At the top of a robot's lifting shaft a collar has to end the downward stroke. The shaft is 25 mm across, with a DIN 471 circlip groove whose lower edge lies 4 mm below its end. The collar lands on a urethane ring, 63 mm outside and 30 mm inside, and its landing face must lie 21 mm below the shaft's end to give the right stroke. A falling load makes a blow of 9.5 kN, which the circlip can bear. The circlip's lugs need 33 mm across. The collar must not turn or rattle while the shaft spins at 400 rpm, and it must come off with hand tools. It is in plain view indoors; 600 a year.

A clamp's friction is no safe match for 9.5 kN, so the circlip takes the blow and the clamp only stops rattle. I turn the collar from 303 stainless bar, which needs no coating where it is seen.

It is 60 mm across, so it covers nearly all of the urethane ring, and 21 mm high, flush with the shaft's end. A recess 36 mm wide and 4 mm deep in the top sinks the circlip and clears its lugs. The recess's floor bears on the circlip. It meets the bore with a sharp edge, so the force acts close to the groove and does not tip the circlip.

One 1.5 mm slit and a sunk M6 screw, 20 mm off the axis at half height, close the bore on the shaft. The outer edges have 0.5 mm bevels.

CAD program (build123d, mm):

```python
"""Upper collar. Its landing face lies on z = 0, and the shaft's end at z = 21."""

from collections import namedtuple
from build123d import *

CLEAR = {3: 3.4, 4: 4.5, 5: 5.5, 6: 6.6, 8: 9, 10: 11}
LEAD_IN = 0.5
SHAFT_D = 25
Collar = namedtuple("Collar", "d height screw screw_r screw_h seat ring_h")  # ring_h: the face that bears on its circlip
UPPER_COLLAR = Collar(60, 21, 6, 20, 10.5, 8, 17)
SHAFT_RING_ROOM = 36
COLLAR_SLIT, COLLAR_GROOVE = 1.5, (7.5, 1.5, 1)
UP = (Align.CENTER, Align.CENTER, Align.MIN)
FLIP = Rot(180, 0, 0)


def turned(*profile):
    """A solid of revolution about z from (radius, z) corners."""
    with BuildPart() as solid:
        with BuildSketch(Plane.XZ):
            Polygon(*profile, align=None)
        revolve(axis=Axis.Z)
    return solid.part


def cut(tool, places):
    with Locations(*places):
        add(tool, mode=Mode.SUBTRACT)


def hole(d, depth):
    return turned((0, 0), (d / 2, 0), (d / 2, -depth), (0, -depth))


def seat(d, depth):
    """A bore with a lead-in at its mouth."""
    return turned((0, 0), (d / 2 + LEAD_IN, 0), (d / 2, -LEAD_IN), (d / 2, -depth), (0, -depth))


def ring_seat(size):
    """The floor of the recess in a collar's far end from its buffer; it looks out of that end."""
    return Pos(0, 0, size.ring_h) * (Location() if size.ring_h > size.height / 2 else FLIP)


def collar_screw(size):
    """The seat of the clamp screw's head, which faces -y."""
    return Pos(size.screw_r, -size.seat, size.screw_h) * Rot(90, 0, 0)


def ring_depth(size):
    return min(size.ring_h, size.height - size.ring_h)


def collar_counterbore(size):
    return 1.5 * size.screw + 1.5


size = UPPER_COLLAR
grooved = False

with BuildPart() as ring:
    Cylinder(size.d / 2, size.height, align=UP)
    cut(hole(SHAFT_D, size.height), [Pos(0, 0, size.height)])
    chamfer(ring.edges().filter_by(GeomType.CIRCLE), LEAD_IN)
    cut(seat(SHAFT_RING_ROOM, ring_depth(size)), [ring_seat(size) * Pos(0, 0, ring_depth(size))])  # its floor meets the bore with a sharp edge
    if grooved:
        z, width, depth = COLLAR_GROOVE
        add(turned((size.d / 2 - depth, z), (size.d / 2, z), (size.d / 2, z + width), (size.d / 2 - depth, z + width)), mode=Mode.SUBTRACT)
    Box(size.d, COLLAR_SLIT, size.height, align=(Align.MIN, Align.CENTER, Align.MIN), mode=Mode.SUBTRACT)
    cut(hole(collar_counterbore(size), size.d), [collar_screw(size) * FLIP])
    cut(hole(CLEAR[size.screw], size.seat), [collar_screw(size)])
    cut(hole(size.screw, size.d), [collar_screw(size)])

result = ring.part
```
